Above the doors on a cabinet's long side runs a rail that holds their upper pivots. Lengths run from the cabinet's end, depths from the doors' outer face.

- It joins steel posts 40 mm wide, whose front faces are 22 mm deep. Their middles are at 42, 1050, 1613, 2168, 2882 and 3596 mm.
- Doors end at a height of 2107 mm, and fascia panels begin at 2130 mm.
- M5 pivot screws, with 8 mm of thread, enter from below at 34, 2156, 2180 and 3584 mm, 9 mm deep behind the face. A door pulls sideways on its pivot with about 30 N.
- A removable post at 536 mm is held by an M6 screw from behind.
- A light strip 20 mm high is stuck on the front up to 1050 mm; its lead, 4 mm thick, goes back at 900 mm.
- With the removable post out, the rail must bear 100 N by hand without visible sag.
- 40 a year.

The height between doors and fascia leaves room for about 20 mm, and the pivots need real thread in it. Solid 20 mm square S235 bar gives both; a thin tube would hold the pivot screws by only a few turns. The bar is sawn to 3574 mm, drilled and tapped, welded to the posts' front faces and powder coated with the frame.

It lies from 2 to 22 mm behind the doors' face. The pivot threads go right through, 9 mm behind that face. I tap both ends of all six leaves, twelve holes, which include the four in use.

An M6 thread at 536 mm takes the removable post, and a 7 mm hole at 900 mm passes the lead.

Without that post the rail spans 968 mm. With 100 N in the middle and free ends it sags 100 x 968³ / (48 x 210 000 x 13 333) = 0.7 mm.

CAD program (CadQuery, mm):

```python
"""Head rail."""

import cadquery as cq

SKIN = 22  # from a panel's face to the frame
SEAM = 6  # between two leaves
CAB_L = 4210
SEAMS = (22, 536, 1050, 1613, 2168, 2882, 3596)  # between the leaves of the long side
BAYS = (SEAMS[2], SEAMS[4], SEAMS[6])  # where the reactor, pump and gas bays end
CONTROL_END = CAB_L - SEAMS[0]
HEAD_RAIL = 20
PIVOT_IN = 9
LIGHT_BAR_FEED = 900


def leaf_holes(a, b):
    """x of the pivot holes, at both ends of each leaf, that lie between a and b."""
    edges = (*SEAMS, CONTROL_END)
    inset = SEAM / 2 + PIVOT_IN
    return [x for p, q in zip(edges, edges[1:]) for x in (p + inset, q - inset) if a < x < b]


def head_rail(end, leads, mullions):
    """The bar over the doors; y = 0 is the cabinet's face, z = 0 the bar's middle, at a height of 2120."""
    pivots = [(x, PIVOT_IN) for x in leaf_holes(0, end)]
    return (
        cq.Workplane("XY", origin=(SKIN, SKIN - HEAD_RAIL, -HEAD_RAIL / 2))
        .box(end - SKIN, HEAD_RAIL, HEAD_RAIL, centered=False)
        .cut(cq.Workplane("XY").pushPoints(pivots).circle(5 / 2).extrude(HEAD_RAIL, both=True))
        .cut(cq.Workplane("XZ").pushPoints(leads).circle(7 / 2).extrude(-SKIN))
        .cut(cq.Workplane("XZ").pushPoints(mullions).circle(6 / 2).extrude(-SKIN))
    )


result = head_rail(BAYS[2], [(LIGHT_BAR_FEED, 0)], [(SEAMS[1], 0)])
```
